Wanted: a strap over the wrist band of a training glove. It carries the block of air valves and secures the band's closure.

Positions are across the wrist from the valve block's centreline, positive toward the little finger.

- The wrist band is 41 mm wide. Its flat top runs from -23 to +34 mm, and its sides turn down with a 10 mm radius.
- Under the wrist the band's outer flap lies 44 mm below the top. It has a loop face and ends in a free tip at +15 mm.
- A hook patch of 28 x 18 x 0.5 mm fastens the strap there.
- A seam across the little finger's shoulder, at about +41 mm, joins the strap to the band.
- The valve block's flat base, about 60 mm wide and 27 mm long, is bonded on top. Its front 13 mm lie over the band, and the rest stands out behind it, over the forearm.
- The root of the thumb, on the negative side, should be covered.
- The hose tugs at the block.
- Yearly need: 20,000, in changing glove sizes.

The strap lies on another layer of cloth, so I make it thinner than a band that works alone: 1.5 mm neoprene, cut with a digital knife, since its outline follows the glove size. A laser would drive hydrogen chloride out of the neoprene. At 39 mm it stays 1 mm inside the band's edges.

The long tail goes round the little finger's side and under the wrist. It reaches from +16 to -23 mm there, so it crosses the flap's free tip at +15 and hooks onto the flap behind it. The flap then can't peel open from its tip. The tail's path lies 0.5 mm outside the flap, which leaves room for the patch.

On the thumb side the strap ends after about 25 mm. It droops by 15 degrees over the root of the thumb and is hooked to nothing. Both ends are rounded. Across the back it stays flat for the valve block's bond. The last 7 mm of the block's base, on the thumb side, hang over the droop. Of the base's length only the front 12 mm lie on the strap, and the other 15 mm stand out behind it. That leaves a bond of about 53 x 12 mm. A tug of 20 N down on the hose, 16 mm behind the strap, acts 22 mm from the bond's middle. On the soft cloth it loads the bond's front edge with 6 x 20 x 22 / (53 x 12²) - 20 / (53 x 12) = 0.31 MPa, which glued neoprene bears.

The seam at +41 mm alone wouldn't hold the block against the hose: with the thumb end loose, a tug upward folds strap and block off the wrist. So a second seam joins strap and band across the full width at -21 mm, then turns along the strap's rear edge, 2 mm inside it, to meet the first. Without that turn, 62 mm of the rear edge could lift with the block. The second seam is sewn before the block is bonded on, since the block covers much of it.

A tug of 20 N upward tips the block about its front edge, 28 mm from the hose's pull and 10 mm from the rear stitches. It pulls on them with 20 x 28 / 10 = 56 N. The hose sits at +17 mm, 13 mm from the block's end, so the stitches there take the most, about 2 x 56 / (3 x 13) = 2.9 N/mm. That is 9 N for a 3 mm stitch, which polyester thread bears. The bond's rear edge takes 0.35 + 0.03 = 0.38 MPa, which the glued neoprene bears too.

CAD program (CadQuery, mm):

```python
"""Strap, as it lies on the glove. y runs across the wrist from the valve block's centreline, x toward the fingers.
z = 0 is the strap's top face, 1.5 above the top of the wrist band."""

import math
import cadquery as cq

THIN_T, HOOK_T = 1.5, 0.5
BAND_RIGHT, BAND_LEFT, SHOULDER_R = -23, 34, 10
BAND_DEPTH, LEFT_R, FLAP_L = 44, 28, 24
STRAP_REAR, STRAP_FRONT = -18, 21
STRAP_X, STRAP_W = (STRAP_REAR + STRAP_FRONT) / 2, STRAP_FRONT - STRAP_REAR
RIGHT_BEND_R, RIGHT_BEND, RIGHT_RUN = 30, 15, 7
ROUND_END = 10


def on_bend(centre, radius, angle):
    """The (y, z) place on a bend, at an angle up from +y."""
    a = math.radians(angle)
    return centre[0] + radius * math.cos(a), centre[1] + radius * math.sin(a)


def tip(end, along, up):
    """The half-elliptical end of the strap, from its top face down."""
    plane = cq.Plane(origin=(STRAP_X, *end), xDir=(0, *along), normal=(0, *up))
    return (
        cq.Workplane(plane)
        .moveTo(0, -STRAP_W / 2)
        .ellipseArc(ROUND_END, STRAP_W / 2, -90, 0)
        .ellipseArc(ROUND_END, STRAP_W / 2, 0, 90)
        .close()
        .extrude(-THIN_T)
    )


# The band's right flap closes over its left one. The strap runs on round the wrist, across that opening, and hooks onto the right flap.
shoulder_r, left_r = SHOULDER_R + THIN_T, LEFT_R + THIN_T
wall = BAND_DEPTH + HOOK_T - SHOULDER_R - LEFT_R
shoulder = (BAND_LEFT, -shoulder_r)
under = (BAND_LEFT + shoulder_r - left_r, -shoulder_r - wall)
left_end = (under[0] - FLAP_L - 5, under[1] - left_r)

right = (BAND_RIGHT, -RIGHT_BEND_R)
right_inner_r = RIGHT_BEND_R - THIN_T
right_angle = 90 + RIGHT_BEND
right_up = on_bend((0, 0), 1, right_angle)
right_along = on_bend((0, 0), 1, right_angle + 90)
right_top = on_bend(right, RIGHT_BEND_R, right_angle)
right_end = (right_top[0] + RIGHT_RUN * right_along[0], right_top[1] + RIGHT_RUN * right_along[1])
right_end_inner = (right_end[0] - THIN_T * right_up[0], right_end[1] - THIN_T * right_up[1])

strap = (
    cq.Workplane("YZ", origin=(STRAP_X, 0, 0))
    .moveTo(BAND_RIGHT, 0)
    .lineTo(BAND_LEFT, 0)
    .threePointArc(on_bend(shoulder, shoulder_r, 45), on_bend(shoulder, shoulder_r, 0))
    .lineTo(*on_bend(under, left_r, 0))
    .threePointArc(on_bend(under, left_r, -45), on_bend(under, left_r, -90))
    .lineTo(*left_end)
    .lineTo(left_end[0], left_end[1] + THIN_T)
    .lineTo(*on_bend(under, LEFT_R, -90))
    .threePointArc(on_bend(under, LEFT_R, -45), on_bend(under, LEFT_R, 0))
    .lineTo(*on_bend(shoulder, SHOULDER_R, 0))
    .threePointArc(on_bend(shoulder, SHOULDER_R, 45), on_bend(shoulder, SHOULDER_R, 90))
    .lineTo(BAND_RIGHT, -THIN_T)
    .threePointArc(on_bend(right, right_inner_r, 90 + RIGHT_BEND / 2), on_bend(right, right_inner_r, right_angle))
    .lineTo(*right_end_inner)
    .lineTo(*right_end)
    .lineTo(*right_top)
    .threePointArc(on_bend(right, RIGHT_BEND_R, 90 + RIGHT_BEND / 2), (BAND_RIGHT, 0))
    .close()
    .extrude(STRAP_W / 2, both=True)
)

# Sewn to the wrist band over the little finger's shoulder, across at y = -21 and along the rear edge at x = -16, before the valve block is bonded on
result = strap.union(tip(left_end, (-1, 0), (0, -1))).union(tip(right_end, right_along, right_up))
```
